- Transmits a push rod's force to one jaw of an underwater gripper, pulling to close and pushing to open. 24 a year.
- Datum: the rod's pin, on the gripper's centre line. With the rod 1 mm short of fully open the jaw's pin is 8.5 mm to the side and 19 mm forward. Both pins are 4 mm hardened dowels, and the link turns on both.
- Sideways room: 4.3 mm between the rod's tongue and the wall of the jaw's slot, with the jaw in the middle of its fork. The jaw can shift 0.2 mm to either side there.
- Room behind the rod's pin: the tongue ends at a shoulder of the rod, 4.8 mm from the pin's centre.
- On one side of the tongue the rod's pin stands out only 3 mm, the last 0.6 mm chamfered. The same part must work there.
- Peak force along the link, with the sea's push on the rod at 300 m: 1,250 N.
- Sea water, no lubrication.

Pin positions fix the length: √(8.5² + 19²) = 20.8 mm between eyes. A straight bar with round ends does the rest.

At 4 mm thick it keeps 0.3 mm of side play in the 4.3 mm room, and 0.5 mm when the jaw has shifted outward too. On the short end of the pin, a link pushed right outward then still has 1.9 mm of engagement behind the chamfer. There 1,250 N presses on 4 × 1.9 mm with 164 MPa, under the 205 MPa at which 316 yields. Aluminium would wear faster there with no lubricant.

The width is 9 mm, so the round ends clear the rod's shoulder by 0.3 mm. Beside the 4.05 mm eyes that leaves 4.95 × 4 mm = 19.8 mm², so the pull alone stresses it to 63 MPa. On the short end of the pin it acts up to 1.05 mm off the link's middle, and 1,250 × 1.05 / (4.95 × 4² / 6) adds 99 MPa of bending. Together that is 162 MPa, still under 205 MPa.

I cut the outline by laser from 4 mm stainless 316. Both eyes are then drilled and reamed in one jig, because a laser-cut bore is too rough and tapered for a turning pin, and the two links must be equally long for the jaws to meet in the middle.

CAD program (CadQuery, mm):

```python
"""Jaw link."""

from math import hypot
import cadquery as cq

JAW_Y = 19
JAW_S = 260
LINK_WIDE = 9
LINK_THICK = 4
JAW_LINK, ROD_PIN_S = (-10.5, 10), 251
LINK_EYE = 4.05
LINK_LONG = hypot(JAW_Y + JAW_LINK[0], JAW_S + JAW_LINK[1] - ROD_PIN_S)


def make_jaw_link():
    return (
        cq.Workplane("XY")
        .center(LINK_LONG / 2, 0)
        .slot2D(LINK_LONG + LINK_WIDE, LINK_WIDE)
        .extrude(LINK_THICK)
        .faces(">Z")
        .workplane(origin=(0, 0, 0))
        .pushPoints([(0, 0), (LINK_LONG, 0)])
        .hole(LINK_EYE)
    )


result = make_jaw_link()
```
